We need 5,000 a year of the part that closes the back of a servo motor, holds its rear bearing and carries the power socket and the encoder. Taking the joint with the frame as zero and measuring rearward, the frame enters by an 84.94 spigot 4 long, with an 82 x 1.2 O-ring on its end round a nose 0.5 high, and offers four M4 threads 13 deep on a 95 circle; a 32 x 10 bearing lies from 14.9 to 24.9 with a 1.6 high wave washer behind it; a 78.4 mm wiring board with a 57 bore reaches 14.4 and its plug 20.6; the socket is centred at 15, seated 51.5 from the axis, with two M3 screws at (7, 7) and (-7, -7) and four for its plug on 21.4 x 32.6; and at 29.5 the encoder base fits on by a 74 H7 bore 5.7 deep with a 74 x 1.5 O-ring at its mouth, three M3 screws on a 60 circle and a 3 mm dowel between them, while four M3 cover screws pass it on a 94 circle, 30 degrees round from the M4 threads. Seen from the frame, with the socket at 180 degrees and angles counted anticlockwise, the M4 threads lie at 60, 150, 240 and 330, the cover screws at 30, 120, 210 and 300, the encoder base's screws at 90, 210 and 330 and its dowel at 30; of the socket's figures the first runs forward along the shaft and the second toward 90 degrees. The bearing load is 241 N radially and 50 N from the washer, and the joints must keep out water.

Several neighbours meet here at different angles, so I cast the shape in A380, with a slide in the die for the window that lets the phase leads in under the socket. The lathe then cuts the frame's register, the bearing seat and the encoder's spigot on one axis.

The bearing boss rises from a 3.5 mm floor to 14.4 from the joint, level with the back of the wiring board and narrower than its bore. A 24 mm hole lets the shaft's tail through and still leaves a ledge for the wave washer.

The encoder's spigot is 73.94 across and 5 long. The bosses for its screws and dowel stand inside it, out of the seal's way.

The bosses for the M4 body screws stop 24 from the joint, so a 35 mm screw enters the frame by 11. The cover's lugs run the whole length and are tapped 7.5 deep from behind. The socket's pad is milled flat for its gasket.

The model, in CadQuery:

```python
"""Rear bracket, drawn in the motor's frame: Z runs forward along the shaft, toward the pulley, and the joint with the frame lies at Z = -73.5,
so a place that is d behind the joint has Z = -73.5 - d. The socket faces -X, and +Y is up. A name that ends in _Z is a station along the shaft."""

import math
import cadquery as cq

SQUARE = 90
CORNER_D = 120
FRAME_REAR_Z = -73.5
BASE_Z = -103
END_Z = -139
REAR_BAND_Z = -77.5
BOSS_Z = -97.5
BARREL_D = 89
NECK_D = 82.6
RIB_IN, RIB_OUT, RIB_R = 19, 27.6, 0.8
LUG_IN, LUG_TOP, LUG_R, LUG_TAPER = 11.9, 44, 1.4, 0.4
BODY_SCREW_CIRCLE = 95
BODY_SCREW_ANGLE = 60
COVER_SCREW_CIRCLE = 94
COVER_SCREW_ANGLE = 30
BAND_NOTCH_W = 3
EDGE_BREAK = 0.3  # round the socket pad
ROOT_R = 1.2
M4_CLEAR = 4.5
LUG_THREAD = 7.5
PAD_THREAD = 7.5
DRAFT, PIN_DRAFT, CORE_DRAFT, STOCK, LEAD_IN, REGISTER_LEAD_IN = 1, 1.5, 2, 0.5, 0.4, 0.3
WALL = 3.5
CAST_R, FOOT_R = 1.5, 0.6
RIB_CORE_AT, RIB_CORE_D, RIB_CORE_DEPTH = (40.2, 23.3), 5.2, 17
LUG_CORE_AT, LUG_CORE_D, LUG_CORE_DEPTH = (39.4, 18), 4.5, 12
REGISTER_D, FRAME_SPIGOT_H = 85, 4  # a turned spigot at each end of the frame centres its bracket
STATOR_GLAND_DEPTH = 0.95
STOP_T = 2
SPIGOT_D = 74
SPIGOT_WALL = 3
SPIGOT_PLAY = 0.06
REAR_SPIGOT_H = 5
MOUNT_CIRCLE = 60
MOUNT_BOSS_D = 7.4
BASE_SCREW_ANGLES = (90, 210, 330)
BASE_DOWEL_D = 3
BASE_DOWEL_ANGLE = 30
REGISTER_DEPTH, MOUNT_H = FRAME_SPIGOT_H + STATOR_GLAND_DEPTH, REAR_SPIGOT_H + STOCK
MOUNT_Z = BASE_Z - MOUNT_H
SEAT_PLAY = 0.01  # of the bearing's outer ring
REAR_BEARING, REAR_FLOOR_Z, REAR_HOLE_D = (12, 32, 10, 18.4), -100, 24  # 6201
REAR_WAVE = (31.6, 26.4, 0.4, 1.6)  # outside, bore, thickness, height; 2.5 high when free, 50 N as fitted
REAR_BEARING_Z = REAR_FLOOR_Z + REAR_WAVE[3] + REAR_BEARING[2]
STATOR_D = 82
CHEEK_H = 10.8
RING_BOARD_D = 78.4
BOARD_T = 1.6
STACK_REAR_Z = FRAME_REAR_Z - FRAME_SPIGOT_H + STOP_T
RING_BOARD_Z = STACK_REAR_Z - CHEEK_H
PAD_X, PAD_Z, PAD_L, PAD_W = -51.5, -88.5, 28, 38.6
PLUG_HOLES = (21.4, 32.6)
SOCKET_SCREW_AT = 7
WINDOW, SOCKET_BOSS_D, PAD_STOCK = (11, 25.4), 8, 0.8
PAD = cq.Plane(origin=(PAD_X, 0, PAD_Z), xDir=(0, 0, 1), normal=(-1, 0, 0))


def tan(degrees):
    return math.tan(math.radians(degrees))


def polar(radius, degrees):
    return radius * math.cos(math.radians(degrees)), radius * math.sin(math.radians(degrees))


def ring_of(diameter, count, first=0):
    return [polar(diameter / 2, first + 360 * k / count) for k in range(count)]


def quartered(x, y):
    return [(x, y), (-y, x), (-x, -y), (y, -x)]


def corners(across, along):
    return [(a * across / 2, b * along / 2) for a, b in ((1, 1), (-1, 1), (-1, -1), (1, -1))]


BODY_SCREWS = ring_of(BODY_SCREW_CIRCLE, 4, BODY_SCREW_ANGLE)
COVER_SCREWS = ring_of(COVER_SCREW_CIRCLE, 4, COVER_SCREW_ANGLE)
*BASE_SCREWS, BASE_DOWEL_AT = [polar(MOUNT_CIRCLE / 2, angle) for angle in (*BASE_SCREW_ANGLES, BASE_DOWEL_ANGLE)]
SOCKET_SCREWS = [(SOCKET_SCREW_AT, SOCKET_SCREW_AT), (-SOCKET_SCREW_AT, -SOCKET_SCREW_AT)]
PLUG_SCREWS = corners(*PLUG_HOLES)


def turned(*points):
    """A profile of (radius, station) points, revolved about Z; a third number rounds that corner."""
    outline = [point[:2] for point in points]
    profile = cq.Sketch().polygon(outline + outline[:1])
    for r, z, radius in (point for point in points if len(point) == 3):
        profile = profile.vertices(cq.selectors.NearestToPointSelector((r, z, 0))).fillet(radius).reset()
    return cq.Workplane("XZ").placeSketch(profile).revolve(360, (0, 0, 0), (0, 1, 0))


def band_outline():
    """The square with a channel in each corner, and a notch beside the upper and the lower body screw."""
    return (
        cq.Sketch()
        .rect(SQUARE, 2 * RIB_OUT)
        .rect(2 * RIB_OUT, SQUARE)
        .push(quartered(RIB_IN - BAND_NOTCH_W / 2, SQUARE / 2)[::2])
        .rect(BAND_NOTCH_W, RIB_IN, mode="s")
        .reset()
        .circle(BARREL_D / 2)
        .clean()
        .vertices()
        .fillet(RIB_R)
        .reset()
    )


def armed_outline(circle_r, width, height, at, radius):
    """A circle with four arms, each a quarter turn from the last, with rounded tips and roots."""
    places = quartered(*at)
    return (
        cq.Sketch()
        .circle(circle_r)
        .push(places[::2])
        .rect(width, height)
        .reset()
        .push(places[1::2])
        .rect(height, width)
        .reset()
        .clean()
        .vertices()
        .filter(lambda v: min(abs(v.X), abs(v.Y)) > LUG_IN / 2)
        .fillet(radius)
        .reset()
    )


def lugged_outline(neck_d, top=LUG_TOP, narrower=LUG_TAPER, radius=LUG_R):
    """The neck with the four lugs of the cover screws."""
    return armed_outline(neck_d / 2, top, RIB_OUT - LUG_IN - 2 * narrower, (top / 2, (LUG_IN + RIB_OUT) / 2), radius)


def bossed_outline(z):
    """The bosses of the rear body screws at station z, with the blends at their roots, on a circle just inside the bracket's cone."""
    inset = 0.05 + (REAR_BAND_Z - z) * tan(DRAFT)
    cone_d = BARREL_D - (BARREL_D - NECK_D) * (REAR_BAND_Z - z) / (REAR_BAND_Z - BASE_Z + STOCK)
    top = SQUARE / 2 - inset
    return armed_outline(cone_d / 2 - 0.12, RIB_OUT - RIB_IN - 2 * inset, top, ((RIB_IN + RIB_OUT) / 2, top / 2), ROOT_R)


def window_outline(inset):
    """The window under the power socket, clear of the bosses of the socket's screws."""
    return (
        cq.Sketch()
        .rect(WINDOW[0] - 2 * inset, WINDOW[1] - 2 * inset)
        .push(SOCKET_SCREWS)
        .circle(SOCKET_BOSS_D / 2 + inset, mode="s")
        .reset()
        .vertices()
        .fillet(1 - inset)
        .reset()
    )


def lofted(plane, first, first_z, last, last_z):
    return (
        cq.Workplane(plane)
        .placeSketch(first.moved(cq.Location((0, 0, first_z))), last.moved(cq.Location((0, 0, last_z))))
        .loft(ruled=True)
    )


def cored_holes(diameter, places, z, depth):
    """Tapered die pins that enter at station z, toward the encoder or, with a negative depth, toward the pulley."""
    return cq.Workplane("XY", origin=(0, 0, z)).pushPoints(places).circle(diameter / 2).extrude(-depth, taper=PIN_DRAFT)


def spigot_cast(z, height):
    outer, inner, end = SPIGOT_D / 2 + STOCK, SPIGOT_D / 2 - SPIGOT_WALL, z - height
    return turned((inner - 1.2, z + STOCK), (outer + 1.2, z + STOCK), (outer + 1.2, z), (outer + 0.3, z, FOOT_R), (outer, end), (inner, end), (inner - 0.3, z, FOOT_R), (inner - 1.2, z))


def spigot_cut(z, height):
    """What the lathe takes off round the rear spigot that stands on the face at z, and off the ends of the bosses inside it."""
    r, end, past = (SPIGOT_D - SPIGOT_PLAY) / 2, z - height, MOUNT_Z - 1
    inner = SPIGOT_D / 2 - SPIGOT_WALL - 2 * STOCK
    return turned((CORNER_D / 2, z), (r, z), (r, end + LEAD_IN), (r - LEAD_IN, end), (inner, end), (inner, MOUNT_Z), (0, MOUNT_Z), (0, past), (CORNER_D / 2, past))


def rear_room():
    """The room for the rear coil ends and the connection board, round the bearing boss."""
    boss_r = REAR_BEARING[1] / 2 + WALL - STOCK
    front = FRAME_REAR_Z - REGISTER_DEPTH + STOCK
    return turned((0, front), (STATOR_D / 2 - STOCK, front), (RING_BOARD_D / 2 + 0.7, RING_BOARD_Z - BOARD_T), (NECK_D / 2 - WALL + 0.4, REAR_FLOOR_Z, CAST_R),
                  (boss_r + 0.5, REAR_FLOOR_Z, CAST_R), (boss_r, REAR_BEARING_Z + STOCK), (0, REAR_BEARING_Z + STOCK))


def socket_pad():
    """The pad with its milled face; it narrows toward the rear."""
    front, rear = PAD_Z + PAD_L / 2, PAD_Z - PAD_L / 2
    front_y = PAD_W / 2 + STOCK
    rear_y = front_y - PAD_L * tan(DRAFT)
    return (
        cq.Workplane("YZ", origin=(PAD_X, 0, 0))
        .polyline([(front_y, front), (rear_y, rear), (-rear_y, rear), (-front_y, front)])
        .close()
        .extrude(-PAD_X - RIB_OUT - PAD_STOCK)
        .faces("<X")
        .edges()
        .chamfer(EDGE_BREAK)
    )


def mount_boss(z):
    """A boss for the encoder base, on +X, that runs out into the spigot's wall."""
    x, r = MOUNT_CIRCLE / 2, (MOUNT_BOSS_D + 1) / 2
    end = x + (SPIGOT_D - SPIGOT_WALL - MOUNT_CIRCLE) / 2
    return (
        cq.Workplane("XY", origin=(0, 0, z))
        .moveTo(x, r)
        .lineTo(end, r)
        .lineTo(end, -r)
        .lineTo(x, -r)
        .threePointArc((x - r, 0), (x, r))
        .close()
        .extrude(-MOUNT_H, taper=CORE_DRAFT)
    )


def rear_casting():
    """The rear bracket as it leaves the die, which parts at the front of the socket pad."""
    front, rear = FRAME_REAR_Z + STOCK, BASE_Z - STOCK
    casting = cq.Workplane("XY", origin=(0, 0, REAR_BAND_Z)).placeSketch(band_outline()).extrude(FRAME_REAR_Z - REAR_BAND_Z)
    # A cone with long lugs for the cover screws, and shorter bosses for the body screws
    casting = casting.union(lofted("XY", lugged_outline(BARREL_D - 0.1, SQUARE / 2 - 0.05, 0.05, RIB_R), REAR_BAND_Z, lugged_outline(NECK_D), rear))
    casting = casting.union(lofted("XY", bossed_outline(REAR_BAND_Z), REAR_BAND_Z, bossed_outline(BOSS_Z), BOSS_Z))
    casting = casting.union(socket_pad())
    casting = casting.union(spigot_cast(rear, MOUNT_H))
    # Bosses for the encoder base's screws and dowel
    mount = mount_boss(rear)
    for angle in (*BASE_SCREW_ANGLES, BASE_DOWEL_ANGLE):
        casting = casting.union(mount.rotate((0, 0, 0), (0, 0, 1), angle))
    casting = casting.cut(rear_room())
    # The way for the phase leads under the power socket
    depth = -PAD_X - SPIGOT_D / 2 + 3
    casting = casting.cut(lofted(PAD, window_outline(0), PAD_STOCK, window_outline(depth * tan(CORE_DRAFT)), PAD_STOCK - depth))
    # Hollows in the lugs
    casting = casting.cut(cored_holes(RIB_CORE_D, quartered(*RIB_CORE_AT), front, RIB_CORE_DEPTH))
    return casting.cut(cored_holes(LUG_CORE_D, quartered(*LUG_CORE_AT), rear, -LUG_CORE_DEPTH))


bore_r, mouth = (REAR_BEARING[1] + SEAT_PLAY) / 2, REAR_BEARING_Z + STOCK
register_r, register_floor = REGISTER_D / 2, FRAME_REAR_Z - REGISTER_DEPTH

# Turned: register, bearing seat and the encoder's spigot
bracket = (
    rear_casting()
    .cut(turned((0, FRAME_REAR_Z), (register_r + REGISTER_LEAD_IN, FRAME_REAR_Z), (register_r, FRAME_REAR_Z - REGISTER_LEAD_IN), (register_r, register_floor), (0, register_floor)))
    .cut(turned((0, mouth), (bore_r + LEAD_IN, mouth), (bore_r, mouth - LEAD_IN), (bore_r, REAR_FLOOR_Z), (REAR_HOLE_D / 2, REAR_FLOOR_Z), (REAR_HOLE_D / 2, BASE_Z - 1), (0, BASE_Z - 1)))
    .cut(spigot_cut(BASE_Z, REAR_SPIGOT_H))
)

# The threads for the socket and its plug
bracket = bracket.copyWorkplane(cq.Workplane(PAD)).pushPoints(PLUG_SCREWS).cskHole(3, 3.6, 90, PAD_THREAD)
bracket = bracket.copyWorkplane(cq.Workplane(PAD)).pushPoints(SOCKET_SCREWS).hole(3, PAD_THREAD)

bracket = bracket.copyWorkplane(cq.Workplane("XY")).pushPoints(BODY_SCREWS).hole(M4_CLEAR, -END_Z)
bracket = (
    bracket
    .cut(cq.Workplane("XY", origin=(0, 0, BASE_Z)).pushPoints(COVER_SCREWS).circle(1.5).extrude(LUG_THREAD))
    .cut(cq.Workplane("XY", origin=(0, 0, MOUNT_Z)).pushPoints(BASE_SCREWS).circle(1.5).extrude(REAR_FLOOR_Z - MOUNT_Z))
    .cut(cq.Workplane("XY", origin=(0, 0, MOUNT_Z)).pushPoints([BASE_DOWEL_AT]).circle(BASE_DOWEL_D / 2).extrude(REAR_FLOOR_Z - MOUNT_Z))
)

result = bracket
```
